A small air gripper has an open flank on each side, 59 mm long and 29.8 mm deep, where a cover must keep hands and dirt off the moving sliders and tie the front shoulders to the base when a jaw is knocked. From the middle of the front edge, the shoulders have M2 threads at x ±17.75 and ±25.75, y 2.8, for screws with raised 4.3 mm heads, and the base has M2 threads at (±25, 22) and (±7, 23.3), where nothing may stand up because a host adapter lies there. The adapter's 6 mm centring sleeves and M4 screws pass through at (±14, 22); the sliders run 0.25 mm under the cover, the hall is dry, and we need 2,000 a year.

The cover works as a tie in its own plane, so thin steel is right: 1 mm DC01, laser-cut and nickel-plated against rust. It stays flat, since the sliders pass only 0.25 mm below it.

At 58.6 × 28.3 mm it lies just inside the flank. The four base screws are countersunk to 3.2 mm, which takes 0.5 mm of the thickness and leaves the adapter's face clear. Their cones also centre the plate, so the four shoulder holes can be wider, 2.4 mm for M2, and absorb the position error between shoulders and base.

The two host openings are 6.2 mm, 0.1 mm clear of a sleeve all round, so that the sleeves locate in the base and not in this sheet. The pattern is symmetrical, and one plate fits both flanks.

The model, in CadQuery:

```python
"""Side plate."""

import cadquery as cq

LENGTH = 59  # of the flank
WINDOW = 28
CLEARANCE = {2: 2.2, 2.5: 2.7}  # ISO 273, fine
PLATE_SCREW = (2, 4, 3, 0.6)  # JCIS 10-70 countersunk head
COUNTERSINK = 3.2
MOUNT_PITCH = 28
MOUNT_Y = 22
MOUNT_HOLES = [(end * MOUNT_PITCH / 2, MOUNT_Y) for end in (1, -1)]
PLATE_SCREWS = [(end * x, y) for x, y in ((25, 22), (7, 23.3)) for end in (1, -1)]
SHOULDER_Y = 2.8
SHOULDER_X = (LENGTH + WINDOW) / 4
SHOULDER_SCREW_PITCH = 8
SHOULDER_SCREWS = [(end * SHOULDER_X + k * SHOULDER_SCREW_PITCH / 2, SHOULDER_Y) for end in (1, -1) for k in (1, -1)]
PLATE_LENGTH, PLATE_DEPTH, PLATE_THICKNESS, PLATE_RADIUS = 58.6, 28.3, 1, 0.3
PLATE_OPENING, PLATE_HOLE = 6.2, 2.4

plate = (
    cq.Workplane("XY")
    .box(PLATE_LENGTH, PLATE_DEPTH, PLATE_THICKNESS, centered=(True, False, False))
    .edges("|Z")
    .fillet(PLATE_RADIUS)
    .faces(">Z")
    .workplane(origin=(0, 0, PLATE_THICKNESS))
    .pushPoints(MOUNT_HOLES)
    .hole(PLATE_OPENING)
    .pushPoints(SHOULDER_SCREWS)
    .hole(PLATE_HOLE)
    .pushPoints(PLATE_SCREWS)
    .cskHole(CLEARANCE[PLATE_SCREW[0]], COUNTERSINK, 90)
)

result = plate
```
